- Brings one tapping of a transformer winding out to where a lead can be welded on. It carries 25 A, buried in resin.
- Datum: the coil's mid-height and the axis of its leg.
- The tapped turn is aluminium strip, 10 mm high, centred 16 mm above mid-height. Its outer face is 114 mm from the axis. Other turns of the winding lie above it; 0.5 mm of mica covers them up to the coil's end, flush with that face.
- The coil ends at 160 mm. Above it, from 180 mm up, an earthed steel clamp reaches out to 109 mm from the axis. Bare metal, the lead's included, keeps 15 mm from it.
- The lead ends in an aluminium blade, 6 x 3 mm, that comes from above and laps the side facing the clamp by 10 mm. A welder must reach the joint from outside.
- Similar conductors stand beside it at 12 mm pitch.
- 900 a year.

Both ends are welded to aluminium, so the tab is aluminium too: 1350 strip, 6 x 3 mm, matching the blade. It carries 25 / 18 = 1.4 A/mm², and at 12 mm pitch leaves 6 mm to the next conductor.

It starts at 11 mm, the lower edge of its turn, and so laps the turn's full 10 mm. From there it runs straight up over the mica, which insulates it from the turns it passes, and crosses outward 3 mm above the coil's end. The 17 mm crank puts its inner face 131 mm from the axis. With the 3 mm blade on that face, 19 mm remain to the clamp; the lower bend comes closest, at nearly 17 mm.

The end stands at 184 mm, open to the torch from outside. Both bends have an inside radius of 3 mm, equal to the thickness, which soft 1350 takes. Cutting and bending strip needs only simple stops.

The model, in OpenSCAD:

```openscad
// Tap tab 585.

$fn = 96;

LINE_VOLTS = 600;
VOLTS_A_TURN = 3.75;
TAP_VOLTS = [570, 585, LINE_VOLTS, 615, 630];
STACK = 132;
WINDING_H = 300;
PACKING_H = 10;
COIL_H = WINDING_H + 2 * PACKING_H;
BAR_T = 3;
TAB_W = 6;
TAB_T = 3;
TAIL_T = 1;
TAP_LIFT = 0.5;
PRIMARY = [25.5, 43.5, 2 * BAR_T, TAIL_T + TAB_T];
PRIMARY_STRIP = [10, 2.65];
LAYER_TURNS = 28;
TAB_RISE = 6;
TAB_PROUD = 24;
TAB_CRANK = 17;
PRIMARY_X = -(STACK / 2 + PRIMARY[1] + PRIMARY[3] + TAP_LIFT);

function tap_turns(volts) = round(volts / VOLTS_A_TURN);
function tap_height(volts) =
    WINDING_H * (0.5 - (tap_turns(max(TAP_VOLTS)) - tap_turns(volts) + 0.5) / LAYER_TURNS);

function way(a, b) = (b - a) / norm(b - a);
function left(w) = [-w[1], w[0]];

// Arc of radius r in a square corner, entered along a and left along b.
function corner_arc(corner, a, b, r) =
    let (steps = $fn / 4, centre = corner + r * (b - a))
    [for (i = [0:steps]) centre + r * (a * sin(90 * i / steps) - b * cos(90 * i / steps))];

// Section of a strip with square bends of inside radius r. One face follows the points, and the metal lies to their left.
module bent_section(points, t, r) {
    last = len(points) - 1;
    ways = [for (k = [0:last - 1]) way(points[k], points[k + 1])];
    turns_left = [for (k = [1:last - 1]) left(ways[k - 1]) * ways[k] > 0];

    face = [
        points[0],
        for (k = [1:last - 1])
            each corner_arc(points[k], ways[k - 1], ways[k], turns_left[k - 1] ? r + t : r),
        points[last]
    ];
    other = [
        points[0] + t * left(ways[0]),
        for (k = [1:last - 1])
            each corner_arc(points[k] + t * (left(ways[k - 1]) + left(ways[k])),
                            ways[k - 1], ways[k], turns_left[k - 1] ? r : r + t),
        points[last] + t * left(ways[last - 1])
    ];
    polygon(concat(face, [for (i = [len(other) - 1:-1:0]) other[i]]));
}

// Up a layer's face, and over the coil's end to clear the clamp.
function tab_path(x, lap) =
    let (out = PRIMARY_X - TAB_CRANK)
    [for (p = [[x, -lap], [x, TAB_RISE], [out, TAB_RISE], [out, TAB_PROUD]])
        [p[0], COIL_H / 2 + p[1]]];

// Each tab ends on its own turn.
function tap_path(volts) =
    tab_path(PRIMARY_X, (COIL_H + PRIMARY_STRIP[0]) / 2 - tap_height(volts));

volts = 585;

rotate([90, 0, 0])
    linear_extrude(height = TAB_W, center = true)
        bent_section(tap_path(volts), TAB_T, TAB_T);
```
